- Three of these, at the sides and below, hold a square plate on the nose of a stage lantern. The plate slides in from above and carries a colour changer. A fourth clip, screwed on above, then closes the way in.
- Datum: the lantern's axis, and its nose face, forward positive.
- Barrel: 1.5 mm aluminium, 97.5 mm outside radius, straight from 5 to 25 mm behind the nose face.
- Plate: 1.5 mm thick, lying on the nose face, its edges 124 mm from the axis. It must slide freely, also with paint on.
- At the lower clip a 1 mm silicone pad goes between plate and clip and should be squeezed a little.
- Load: changer and accessory, 3 kg at most, at any angle. Take 30 N forward on a single clip.
- The barrel gets hot from a 1,000 W lamp.
- 150 a year.

The plate's edge stands 26.5 mm outside the barrel, so the clip is a strip that climbs from the wall, steps forward over the edge and turns down in front of it. That takes three bends in 1.5 mm steel.

I leave 0.8 mm beyond the plate's edge and 0.8 mm in front of it. The plate slides with paint on, and the 1 mm pad is squeezed by 0.2 mm. The front lip is 12 mm deep and covers 11 mm of the plate.

30 N forward on one lip, at worst at the plate's edge, 25 mm above the foot, bends the strip with 750 N mm. At 38 mm width the section modulus is 14 mm³, so the stress is 53 MPa. Steel keeps its strength on the hot barrel.

The foot is 13 mm long and lies on the straight part of the wall, held by two 3 mm rivets 20 mm apart. The blank is a laser-cut rectangle with two holes, formed over a mandrel and painted with heat-resistant black.

The wall is round: a flat foot would touch it only along its middle, and stand off 0.5 mm at the rivets and 1.9 mm at its ends. So the foot has a hollow of 97.5 mm radius, pressed in over the mandrel, and the rivets grip just the two sheets, 3 mm. The bend above the foot follows the same curve, so the blank's foot end is cut 1.9 mm longer at its corners than in its middle.

The model, in CadQuery:

```python
"""Frame clip. x runs forward along the can (the lantern), with the nose face at x = 106.5; y runs outward from its axis."""

import cadquery as cq

THIN = 1.5
RIVET_HOLE = {3: 3.1, 4: 4.1}
BARREL_R = 97.5
NOSE_X = 106.5
CLIP_W, CLIP_X, CLIP_RIVET_X, CLIP_RIVETS = 38, (83, 96), 88, (-10, 10)
CLIP_GAP = 0.8
FRAME = 248

CLIP_OUT, CLIP_LIP = FRAME / 2 + CLIP_GAP, NOSE_X + THIN + CLIP_GAP
hole = RIVET_HOLE[3]
asides = CLIP_RIVETS

# the foot and its bend follow the round wall; they meet the straight part in the flat riser
foot = (
    cq.Workplane("XY")
    .moveTo(CLIP_X[0], BARREL_R)
    .hLineTo(CLIP_X[1] - 2 * THIN)
    .tangentArcPoint((2 * THIN, 2 * THIN))
    .vLineTo(BARREL_R + 10)
    .hLine(-THIN)
    .vLineTo(BARREL_R + 2 * THIN)
    .tangentArcPoint((-THIN, -THIN))
    .hLineTo(CLIP_X[0])
    .close()
    .revolve(30, (0, 0, 0), (1, 0, 0))
    .rotate((0, 0, 0), (1, 0, 0), -15)
    .intersect(cq.Workplane("XY").box(FRAME, FRAME, CLIP_W))  # trims them to the clip's width
)

hook = (
    cq.Workplane("XY")
    .moveTo(CLIP_X[1], BARREL_R + 5)
    .vLineTo(CLIP_OUT - THIN)
    .tangentArcPoint((THIN, THIN))
    .hLineTo(CLIP_LIP - THIN)
    .tangentArcPoint((THIN, -THIN))
    .vLineTo(CLIP_OUT - 12)
    .hLine(THIN)
    .vLineTo(CLIP_OUT - THIN)
    .tangentArcPoint((-2 * THIN, 2 * THIN))
    .hLineTo(CLIP_X[1] + THIN)
    .tangentArcPoint((-2 * THIN, -2 * THIN))
    .vLineTo(BARREL_R + 5)
    .close()
    .extrude(CLIP_W / 2, both=True)
)

rivet_holes = (
    cq.Workplane("XZ")
    .pushPoints([(CLIP_RIVET_X, aside) for aside in asides])
    .circle(hole / 2)
    .extrude(-FRAME / 2)
)

result = foot.union(hook).cut(rivet_holes)
```
